Six push buttons on a robot's connector plate each release one brake. They are live only while the controller's key switch is on. Pressed by accident, a button lets part of the arm drop, so a leaning hand or a tool must not be able to work one. A fingertip must.

Datum is the centre of the button field, on the plate's outer face. The buttons stand in three columns and two rows, 20 mm apart both ways. Their rubber caps are 14 mm across and 3 mm high. The plate has two M4 threads at 35 mm to the left and right of the centre. Free space round the centre is 96 mm wide and 54 mm high. The robot works among spatter and dust. 1,000 a year are needed.

A flat hand must touch the guard before it touches a cap. With 3 mm caps, a 6 mm plate leaves each one 3 mm down in its own hole. The holes are 15 mm, which clears the 14 mm caps by 0.5 mm all round and lets a fingertip in. Between neighbouring holes 5 mm of metal remains, so a finger on one button is kept off the next.

A tool that lies across the guard is held off too. But a screwdriver or rod thinner than 15 mm still reaches a cap end on, as it would through any hole that lets a fingertip in. The guard alone misses that need, so the key switch must stay off, with its key taken out, except while a brake is being released.

The outline is 82 × 44 mm with 6 mm corners. It leaves 4.5 mm of metal above and below the button holes and takes in the two screws, which pass 4.5 mm holes.

Mild steel S235 withstands spatter and knocks. The shape is flat, so it is laser-cut, drilled for the screws and painted.

CAD program (FreeCAD, mm):

```python
"""Button guard. Each brake release button lies 3 mm down in a hole of its own.

x and y are measured from the connector plate's centre, so the button field's centre is at x = 85, y = -42.
The guard's outer face is z = 0, and its face at z = 6 lies on the connector plate.
"""

import FreeCAD as App
import Part
from FreeCAD import Vector

CLEAR = {2.5: 2.9, 3: 3.4, 4: 4.5, 5: 5.5, 6: 6.6, 8: 9, 10: 11, 12: 13.5, 16: 18.5, 20: 24}
BRAKE_AT = (85, -36)
BUTTON_PITCH = 20
GUARD_SIZE, GUARD_T, GUARD_HOLE, GUARD_SCREW = (82, 44), 6, 15, 35


def drill(d, centre):
    return Part.makeCylinder(d / 2, GUARD_T + 2, Vector(*centre, -1))


GUARD_AT = (BRAKE_AT[0], BRAKE_AT[1] - 6)
BUTTONS = [(GUARD_AT[0] + i * BUTTON_PITCH, GUARD_AT[1] + j * BUTTON_PITCH / 2) for j in (1, -1) for i in (1, 0, -1)]
GUARD_SCREWS = [(GUARD_AT[0] + side * GUARD_SCREW, GUARD_AT[1]) for side in (-1, 1)]

corner = Vector(GUARD_AT[0] - GUARD_SIZE[0] / 2, GUARD_AT[1] - GUARD_SIZE[1] / 2, 0)
guard = Part.makeBox(*GUARD_SIZE, GUARD_T, corner)
guard = guard.makeFillet(6, [e for e in guard.Edges if e.BoundBox.ZLength > GUARD_T / 2])

holes = [drill(GUARD_HOLE, p) for p in BUTTONS]
screws = [drill(CLEAR[4], p) for p in GUARD_SCREWS]

result = guard.cut(holes + screws)
Part.show(result)
```
